I need the block that sits in the middle of a rover's hollow axle and holds its vertical steering pivot. Two a year.

Datum is the pivot axis at mid-height. The axle's inside is 93.9 mm front to back and 111.9 mm high. Two 32007 taper bearings, 62 mm outside, have their outer rings 35 to 49 mm above and below the middle. Round caps close them, each with four M4 screws on a 73 mm circle at 45°.

The knuckle on the pivot is 62 mm high, has a 32 mm nose radius and leaves through the axle's back. It swings ±25°; there its 44 mm high ears must land flat on stops 67 mm either side of the axis, touching 25 to 46 mm behind it. Axle sheets attach by M5 screws at ±78 across, ±30 high, front and back, and on top at ±66, ±34.

Loads: 1.5 kN m axle bending, and 28 kN on a stop. Dusty, outdoors.

The block has to hold two bearings in line, stop the steering and carry the axle's bending past a large opening. I mill it from 6061-T6. It is screwed in, so it has no weld of its own to soften it.

It fills the axle section and is 180 mm long. A throat 134 mm wide and 66 mm high opens to the back: its sides are the stops, and the knuckle has 2 mm above and below. The throat's floor is 38 mm ahead of the axis, 6 mm clear of the knuckle's nose, and leaves a 9 mm front wall.

Each end keeps 23 mm of metal behind the stop. The contact is 21 x 44 mm, so 28 kN gives about 30 MPa. Across the bearing bores, the weakest place in bending, 1.5 kN m / 56,900 mm³ gives 26 MPa.

Both bearing seats are bored through in one pass, 61.98 mm, so they share an axis. The caps set the bearings' position from outside.

CAD program (CadQuery, mm):

```python
"""Crown block."""

import math
import cadquery as cq

SHEET_3 = 3.04
PITCH = {2: 0.4, 3: 0.5, 4: 0.7, 5: 0.8, 6: 1, 8: 1.25, 12: 1, 22: 1, 25: 1.5}  # ISO metric threads; fine from 12
LEAD_IN = 0.5
N7 = 0.02
AXLE_W = 100
CROWN_H = 118
AXLE_IN = AXLE_W - 2 * SHEET_3
CROWN_BLOCK_L, CROWN_IN = 180, CROWN_H / 2 - SHEET_3
CROWN_SCREWS = [(x, z) for x in (-78, 78) for z in (-30, 30)]
CROWN_TOP_SCREWS = (66, 34)
THROAT_W, THROAT_H, THROAT_R, THROAT_FLOOR = 134, 66, 10, 38  # its sides stop the knuckle's swing
TAPER_OD = 62
TAPER_SEAT = TAPER_OD - N7
CAP_PCD = 73


def corners(x, y):
    return [(-x, -y), (x, -y), (x, y), (-x, y)]


def tap(body, m, depth, plane, points):
    """A blind thread, with its core hole three pitches deeper."""
    face = cq.Workplane(plane)
    return (
        body.copyWorkplane(face).pushPoints(points).hole(m, depth)
        .copyWorkplane(face).pushPoints(points).hole(round(m - PITCH[m], 1), depth + 3 * PITCH[m])
    )


throat = (
    cq.Workplane("XZ", origin=(0, -THROAT_FLOOR, 0))
    .rect(THROAT_W, THROAT_H)
    .extrude(-AXLE_W)
    .edges("|Y")
    .fillet(THROAT_R)
)

block = (
    cq.Workplane("XY")
    .box(CROWN_BLOCK_L, AXLE_IN, 2 * CROWN_IN)
    .cut(throat)
    .faces(">Z")
    .workplane(origin=(0, 0, 0))
    .hole(TAPER_SEAT)
    .faces("<Z or >Z")
    .edges("%CIRCLE")
    .chamfer(LEAD_IN)
)

cap = CAP_PCD / math.sqrt(8)
for side in (1, -1):
    end = cq.Plane((0, 0, side * CROWN_IN), (1, 0, 0), (0, 0, side))
    flank = cq.Plane((0, side * AXLE_IN / 2, 0), (1, 0, 0), (0, side, 0))
    block = tap(block, 4, 9, end, corners(cap, cap))
    block = tap(block, 5, 11, flank, CROWN_SCREWS)

top = cq.Plane((0, 0, CROWN_IN), (1, 0, 0), (0, 0, 1))
block = tap(block, 5, 11, top, corners(*CROWN_TOP_SCREWS))

result = block
```
